This part is the bottom and both long sides of the cargo box on a delivery robot. It is open at the ends and top, and 200 a year are needed.

Datum is the middle of the deck's top face. The deck is flat, 686 x 476 mm, and supports the bottom everywhere. It has four M8 nuts on 450 x 300 mm, which hold the box and two load stops inside it.

Two end panels fit between the sides. They are 364 mm wide over their flaps, their outer faces are 295 mm from the middle, and they reach 440 mm up. A 3 mm lid lies on the long sides, flush with the ends' top. Corner guards with an inside radius of 2 mm wrap the corners, flat on sides and ends.

The box carries 100 kg and should hold 80 litres. It must be light and washable, and have no sharp metal edges. No money is set aside for tooling.

One sheet folded into a U gives a bottom and two sides without a seam along the floor. I use 3 mm polypropylene: it is light, washes clean, folds hot on a simple bender and welds to the end panels. A moulded box would need a tool.

The deck carries the 100 kg directly, so the bottom isn't bent and 3 mm is enough. Four 9 mm holes let the M8 screws through.

The U is 370 mm wide outside, which leaves 364 mm for the ends. The sides stop at 437 mm, so the 3 mm lid lies on them and finishes flush at 440 mm. Inside, 584 x 364 x 434 mm is about 92 litres.

The body is 586 mm long, 2 mm short of the ends' outer faces at each end. That keeps its corner out of the guards' 2 mm inside radius.

The part in CadQuery (millimetres):

```python
"""Box body. Bottom and long sides."""

import cadquery as cq

BOX_L, BOX_W, BOX_H = 590, 370, 440
BOX_T = 3
GUARD_T = 2
DECK_NUTS = (450, 300)
CLEAR = {3: 3.4, 4: 4.5, 5: 5.5, 6: 6.6, 8: 9}

length, high = BOX_L - 2 * GUARD_T, BOX_H - BOX_T

outside = (
    cq.Workplane("XY")
    .box(length, BOX_W, high, centered=(True, True, False))
    .edges("|X and <Z")
    .fillet(2 * BOX_T)
)
inside = (
    cq.Workplane("XY", origin=(0, 0, BOX_T))
    .box(length, BOX_W - 2 * BOX_T, high, centered=(True, True, False))
    .edges("|X and <Z")
    .fillet(BOX_T)
)
holes = cq.Workplane("XY").rarray(*DECK_NUTS, 2, 2).circle(CLEAR[8] / 2).extrude(BOX_T)

result = outside.cut(inside).cut(holes)
```
